Two roller arms meet at this part, which swivels on a vertical axis to steer a conveyor belt. 200 a year.

Datum: the point where both arm axes cross the swivel axis. The arms leave on opposite sides, rising 10 degrees. Each has a 50 mm collar whose face is 12 mm from the datum, with a spigot 19.9 × 7 mm, and is welded all round; allow 5 mm of flat beyond the collar. The 130 mm rollers start 28 mm out.

Below the datum, along the swivel axis:
- fixed housing, 65 mm across, up to 74
- seal sleeve, bore 40.06 with a 2.5 mm bevelled mouth, 61 to 84
- needle bearing ring, 40 × 30 mm long, 84 to 114
- ball bearing 6205 (25 × 52 × 15), 205 to 220, clamped from below by an M12 bolt reaching 18 mm above the bearing's lower face

An off-centre belt tilts the part with 400 N m.

The tilt passes from the arms into the post, so I make hub and post from one S355 bar. No weld then crosses the neck, where 400,000 / 6,283 mm³ gives 64 N/mm² at 40 mm. A 2.5 mm radius eases that corner and fits inside the sleeve's bevel.

Both bearing seats are turned in one set-up, to keep them in line. The post steps from 24.99 mm at the foot to a 32 mm shoulder, a 39 mm waist that lets the needle ring slide up freely, and a 40.02 mm seat that grips it. It stops 1 mm short of the ball bearing's lower face, so the bolt clamps the ring. The M12 thread is 21 mm deep.

The head is 66 mm in diameter, widening to 70 at its foot. Two flats are milled square to the arms, 12 mm from the datum, and leave at least 5.7 mm round each collar. Sockets 20 mm wide and 8 deep locate the spigots.

CAD program (CadQuery, mm):

```python
"""Hub. Hub and post are one piece, so that no weld crosses the neck. Z is the swivel axis, upwards, with the datum at z = 240."""

import cadquery as cq

PIVOT_PRESS = 0.02
FOOT_BORE = 25
FOOT_W = 15
FOOT_Z = 20
FOOT_SHOULDER_D = 32
NEEDLE_W = 20
NEEDLE_Z = 131
POST_D, NEEDLE_RING_W = 40, 30  # inner ring IR 40 x 45 x 30
POST_WAIST_D, POST_RAMP, POST_R = 39, 15, 2.5
KEEPER_GAP = 1
KEEPER_BOLT = 12
KEEPER_TAP_L = 21
KEEPER_DRILL_L = 28
HUB_Z, HUB_FOOT_D, HUB_D, HUB_CONE_H = 179, 70, 66, 30
HUB_TOP, HUB_FLAT, HUB_FLAT_DROP = 274, 12, 55  # the flats leave a land of 5.7 or more round each arm
POST_Z = FOOT_Z + KEEPER_GAP
NEEDLE_RING_Z = NEEDLE_Z - (NEEDLE_RING_W - NEEDLE_W) / 2
FOOT_SEAT_D, POST_SEAT_D = FOOT_BORE - 0.01, POST_D + PIVOT_PRESS  # slides into the ball bearing, grips the needle ring
SLOPE, APEX_Z = 10, 240
SPIGOT_D = 20
SOCKET_L = 8
SEAT_RAMP = 3
SHOULDER_R = 0.8
CHAMFER = 1
M12_CORE = 10.2


def rims(part, *places):
    """The round edges at the given (diameter, z)."""
    return part.edges("%CIRCLE").filter(
        lambda e: any(abs(2 * e.radius() - d) < 0.01 and abs(e.Center().z - z) < 0.01 for d, z in places))


def stepped(*lengths):
    """The (radius, z) outline of a shaft from its (diameter, start, end); a gap between two lengths is a ramp."""
    return [(d / 2, z) for d, start, end in lengths for z in (start, end)]


POST_PROFILE = stepped(
    (FOOT_SEAT_D, POST_Z, FOOT_Z + FOOT_W),
    (FOOT_SHOULDER_D, FOOT_Z + FOOT_W, FOOT_Z + FOOT_W + SEAT_RAMP),
    (POST_WAIST_D, FOOT_Z + FOOT_W + POST_RAMP, NEEDLE_RING_Z - SEAT_RAMP),
    (POST_SEAT_D, NEEDLE_RING_Z, HUB_Z))
SIDES = [0, 180]  # the two arms, in degrees about the swivel axis

hub = (
    cq.Workplane("XZ")
    .polyline([(0, POST_Z), *POST_PROFILE, (HUB_FOOT_D / 2, HUB_Z),
               *stepped((HUB_D, HUB_Z + HUB_CONE_H, HUB_TOP)), (0, HUB_TOP)])
    .close()
    .revolve(360, (0, 0, 0), (0, 1, 0))
)
hub = rims(hub, (POST_SEAT_D, HUB_Z)).fillet(POST_R)
hub = rims(hub, (FOOT_SEAT_D, FOOT_Z + FOOT_W)).fillet(SHOULDER_R)
hub = rims(hub, (FOOT_SEAT_D, POST_Z), (HUB_D, HUB_TOP)).chamfer(CHAMFER)

# the flat and the spigot's socket of one arm
arm = (
    cq.Workplane("XY", origin=(0, 0, APEX_Z))
    .transformed(rotate=(0, 90 - SLOPE, 0))
    .workplane(offset=HUB_FLAT)
)
flat = arm.box(2 * HUB_FLAT_DROP, HUB_FOOT_D, HUB_D, centered=(True, True, False))
socket = arm.circle(SPIGOT_D / 2).extrude(-SOCKET_L)
for side in SIDES:
    hub = hub.cut(flat.rotate((0, 0, 0), (0, 0, 1), side))
    hub = hub.cut(socket.rotate((0, 0, 0), (0, 0, 1), side))

result = (
    hub.faces("<Z").workplane(origin=(0, 0, POST_Z))
    .cboreHole(M12_CORE, KEEPER_BOLT, KEEPER_TAP_L, KEEPER_DRILL_L)
)
```
